Each end of a thin steel cover strip, 37 mm wide and 0.1 thick, needs a plate to hold it down. The plate goes into a pocket 44.8 by 11.8 mm with 3.4 corner radii and stands on two round pads, 5.4 across, at ±10 from the pocket's centre along its length. Each pad has an M3 thread.

At one end the plate grips the strip on the pads; at the other the strip slides freely beneath it. The pocket's rim is 3.3 above the pads, and neither plate nor screw may stand above it, because the moving slide stops close by. Forces are small: the strip's own spring and some friction. Workshop air, 0 to 50 °C. Make 6000 a year.

Flat, small and wanted by the thousand, the plate is pierced and blanked from DC01 sheet, countersunk, tumbled and zinc-plated against workshop damp.

It measures 44 by 11 mm with 3 mm corners, which leaves 0.4 mm all round in the pocket and covers the strip's full width.

Thickness follows from the screws. To stay below the rim they must be countersunk, and an M3 countersink of 6.72 mm over a 3.4 mm hole goes 1.66 mm deep. In 3 mm sheet that leaves 1.34 mm of straight hole under the cone. On top of the gripped strip the plate reaches 3.1 mm, still 0.2 mm under the rim.

The plate is symmetrical about both centre lines, so it fits either end and either way round.

The part in FreeCAD (millimetres):

```python
"""Strip clamp."""

import FreeCAD as App
import Part
from FreeCAD import Vector

CLAMP_L, CLAMP_W, CLAMP_T, CLAMP_R = 44, 11, 3, 3
CLAMP_SCREW_Y = 10
CLAMP_HOLE, CLAMP_SINK = 3.4, 6.72  # for ISO 10642 M3
SIDES = (1, -1)

clamp = Part.makeBox(CLAMP_W, CLAMP_L, CLAMP_T, Vector(-CLAMP_W / 2, -CLAMP_L / 2, 0))
corners = [e for e in clamp.Edges if e.BoundBox.ZLength > CLAMP_T / 2]
clamp = clamp.makeFillet(CLAMP_R, corners)

sink_depth = (CLAMP_SINK - CLAMP_HOLE) / 2  # 90 degree countersink
for s in SIDES:
    y = s * CLAMP_SCREW_Y
    hole = Part.makeCylinder(CLAMP_HOLE / 2, CLAMP_T + 2, Vector(0, y, -1))
    sink = Part.makeCone(CLAMP_HOLE / 2, CLAMP_SINK / 2, sink_depth, Vector(0, y, CLAMP_T - sink_depth))
    clamp = clamp.cut(hole).cut(sink)

result = clamp
Part.show(result)
```
